A robot arm stands on a hollow four-sided pedestal. This part is its front wall, and also carries the air gear and the rating plate.

- Foot plate below and top plate above, 522 mm apart.
- The outer face lies 272 mm from the pedestal's axis at the foot and 116 mm at the top. Three neighbouring walls lean alike; each wall laps the edge of the one on its right.
- Datum for fixings: the pedestal's centre plane at the lower edge, x to the right, y up the slope.
- Air regulator: two M4 at x −102 and −58, y 434.
- Valve: M4 at (51, 384) and (69, 352).
- Rating plate: four M3 on 84 × 45 mm round (−18, 265).
- Load: 8 kN push or pull along the slope.
- The inside can't be reached once the pedestal is anchored.
- Dust and splashes; 300 a year.

The wall has to join four neighbours permanently and take screws from outside only. I cut it by laser from 5 mm S235 plate, which welds well, and paint it after welding.

At the narrow end the section is 227 × 5 mm, so 8 kN gives 7 MPa. Strength would allow thinner plate, but the threads wouldn't: 5 mm gives an M4 seven turns, so no nuts are needed behind the wall. All eight holes are tapped right through.

The blank is a trapezium 543 mm high. Its left edge is set in by 5.2 mm, one plate thickness measured along the lean, and its right edge runs full width. Four blanks of this outline then close the pyramid, each lapping the next. The edges stay square: the wall stands on its inner edge, and the lean of 16.6° opens a gap of 1.4 mm outside for the weld.

The model, in FreeCAD:

```python
"""Pedestal front."""

import math
import FreeCAD as App
import Part
from FreeCAD import Vector

PEDESTAL_H = 560


def corners(width, height, x=0, y=0):
    return [(x + i * width / 2, y + j * height / 2) for i, j in ((1, 1), (-1, 1), (-1, -1), (1, -1))]


def tapped(at, d, depth, spots):
    """Cylinders for tapped through holes, from z = 0 up."""
    return [Part.makeCylinder(d / 2, depth, Vector(at[0] + x, at[1] + y, 0)) for x, y in spots]


PLATE_T = 20
WALL_T = 5
TOP_T = PLATE_T - 2
WALL_LOW, WALL_HIGH = 272, 116  # half widths of the pyramid
WALL_LEAN = math.atan2(WALL_LOW - WALL_HIGH, PEDESTAL_H - PLATE_T - TOP_T)
WALL_LIFT = WALL_T * math.sin(WALL_LEAN)  # a wall stands on its inner edge
WALL_SLANT = (PEDESTAL_H - PLATE_T - TOP_T - WALL_LIFT) / math.cos(WALL_LEAN)
REGULATOR_AT, MAIN_VALVE_AT, RATING_AT = (-80, 390), (60, 368), (-18, 265)
REGULATOR_SCREWS, MAIN_VALVE_SCREWS, RATING_SCREWS = [(-22, 44), (22, 44)], [(-9, 16), (9, -16)], corners(84, 45)
FRONT_WALL_CUTS = (tapped(REGULATOR_AT, 4, WALL_T, REGULATOR_SCREWS)
                   + tapped(MAIN_VALVE_AT, 4, WALL_T, MAIN_VALVE_SCREWS)
                   + tapped(RATING_AT, 3, WALL_T, RATING_SCREWS))

lap = WALL_T / math.cos(WALL_LEAN)
points = [(lap - WALL_LOW, 0), (WALL_LOW, 0), (WALL_HIGH, WALL_SLANT), (lap - WALL_HIGH, WALL_SLANT)]
profile = Part.makePolygon([Vector(x, y, 0) for x, y in points + points[:1]])
wall = Part.Face(profile).extrude(Vector(0, 0, WALL_T))

result = wall.cut(FRONT_WALL_CUTS)
Part.show(result)
```
